- Carries a screw jack that rocks on two pins while it tilts a pane of glass.
- Datum: the screw's axis, and the face on which the jack sits.
- Jack: base 110 x 150 mm; neck 50 mm round and 44 long, which points through this part; four M10 threads at 40 mm across and 60 along from the axis.
- The screw's end eye, 40 mm wide across and 52 mm round, must pass through when the jack is fitted.
- Rocking axis: runs across, 50 mm from the jack's face on the neck's side. Two ears, 15 mm thick, stand on this part with their inner faces 108 mm apart.
- The brackets outside are 140 mm apart.
- Force along the screw: up to 21 kN pushing and 15 kN pulling.
- One per lifter, 150 a year, outdoors.

The force goes from four screws near the middle to two ears at the sides, so this part is a short, wide beam. A flat plate does that; I cut it by laser from 15 mm S355 and weld the ears on.

It is 138 mm wide, which brings its edges flush with the ears' outer faces and leaves 1 mm to each bracket. Along the other way it is 160 mm, a little more than the jack's base.

The opening is a 50.4 mm circle for the neck, crossed by a 46 x 58 mm window, so that the screw's eye passes with 3 mm on each side. The window makes the weakest section: 102 mm of plate remain. With 10.5 kN on each side, 21.5 mm from ear to screw, the stress there is 10,500 x 21.5 / 3,825 = 59 MPa.

Four 11 mm holes take the jack's screws.

CAD program (build123d, mm):

```python
"""Cradle plate. z runs along the screw's axis: the ears stand on z = 0, the jack sits on z = 15."""

from build123d import *

WELD_GAP = 0.4  # the jack's neck, which is not welded, has this much play in its hole
CLEAR = {3: 3.4, 4: 4.5, 5: 5.5, 6: 6.6, 8: 9, 10: 11, 12: 13.5}  # clearance holes
LEVER_X = 21
LEVER_EYE_R = 26
JACK_L = 150
JACK_BOLT = (40, 60)
JACK_NECK_D = 50
CRADLE_T = 15
EAR_X = 54
UP = (0, 0, 1)
CUT = Mode.SUBTRACT


def rod(d, z0, z1, mode=Mode.ADD):
    with Locations((0, 0, (z0 + z1) / 2)):
        Cylinder(d / 2, abs(z1 - z0), mode=mode)


def holes(d, places, z0, z1):
    with Locations(*places):
        rod(d, z0, z1, CUT)


def rounded(w, h, r, z0, z1, at=(0, 0), mode=Mode.ADD):
    with BuildSketch(Plane.XY.offset(z0)) as face:
        with Locations(at):
            RectangleRounded(w, h, r)
    extrude(face.sketch, amount=z1 - z0, dir=UP, mode=mode)


def corners(x, y, at=(0, 0)):
    return [(at[0] + i * x, at[1] + j * y) for i in (-1, 1) for j in (-1, 1)]


JACK_SCREWS = corners(*JACK_BOLT)

with BuildPart() as plate:
    rounded(2 * (EAR_X + CRADLE_T), JACK_L + 10, 8, 0, CRADLE_T)
    rod(JACK_NECK_D + WELD_GAP, 0, CRADLE_T, CUT)
    rounded(2 * LEVER_X + 4, 2 * LEVER_EYE_R + 6, 3, 0, CRADLE_T, mode=CUT)  # the screw's eye passes here
    holes(CLEAR[10], JACK_SCREWS, 0, CRADLE_T)

result = plate.part
```
